- Keeps a 6 mm motor in its upright holder when a toy aircraft falls upside down on another corner or its propeller is pulled off, and keeps hair out of the motor's bearing.
- Datum: the motor's front face, z = 0, on the shaft axis.
- Motor: 6.0 mm across; a fixed nose 2.2 mm across and 0.5 high, with a turning 0.8 mm shaft through it.
- Holder: four sprung fingers with 6.0 mm between opposite ribs. They end in hooks 5.5 mm across, whose undersides slope at 45° and reach their inner edge at z 0.57. The tops of the hooks slope too, and open to 6.2 mm across at z 1.0.
- A propeller hub turns above, from z 1.2.
- It must go in from above by a straight push.
- Holds back 1.9 g of motor and propeller in a fall from 1.5 m.
- Number needed: 400,000 a year.

There is 1.2 mm between motor and propeller, so the cap is a disc 0.9 mm thick, which leaves the propeller 0.3 mm. It is moulded in PA6, which stands the press fit and the knocks.

Its diameter is 6.16 mm, 0.08 mm per side more than the room between the ribs, so it sits tight and does not rattle. The upper edge has a 45° chamfer of 0.68 mm that leaves a 0.22 mm rim. On the way in the square lower edge spreads the fingers by the sloping tops of their hooks; the chamfer then lies under the hooks with about 0.02 mm to spare. A square upper edge would foul their undersides.

The bearing opens at the nose's top, where a 2.3 mm hole right through the cap would leave a ring 0.75 mm wide open round the shaft. So the cap has a roof over the nose. From below, a 2.3 mm pocket 0.6 mm deep clears the fixed nose by 0.05 mm all round and 0.1 mm above, and a 1.0 mm hole goes on through the 0.3 mm roof. That leaves 0.1 mm round the shaft, little more than a hair's thickness. If the cap sits off centre, the pocket meets the fixed nose before the roof can reach the shaft, so it touches nothing that turns. A hair can still creep through such a gap, so before the mould is cut a turned sample must run with hair wound on the shaft, and the bearing must stay clean. The gate goes on top, between hub and hooks, where a small stub does no harm.

CAD program (CadQuery, mm):

```python
"""Motor cap. Its underside is on z = 0; the holder's hooks lie over the chamfer."""

import cadquery as cq

CRUSH = 0.08  # what a crush rib gives way
CAP_T, CAP_RIM, CAP_PLAY = 0.9, 0.22, 0.05  # the cap is pressed in between the fingers; the play is round the motor's fixed nose
POCKET_H, SHAFT_PLAY = 0.6, 0.1  # the pocket takes the nose, and its roof keeps hair from the bearing
MOTOR_D = 6
MOTOR_NOSE_D, SHAFT_D = 2.2, 0.8
CAP_R = MOTOR_D / 2 + CRUSH

cap = (
    cq.Workplane("XY")
    .circle(CAP_R)
    .extrude(CAP_T)
    .faces(">Z")
    .edges()
    .chamfer(CAP_T - CAP_RIM)
    .faces("<Z")
    .workplane()
    .cboreHole(SHAFT_D + 2 * SHAFT_PLAY, MOTOR_NOSE_D + 2 * CAP_PLAY, POCKET_H)
)

result = cap
```
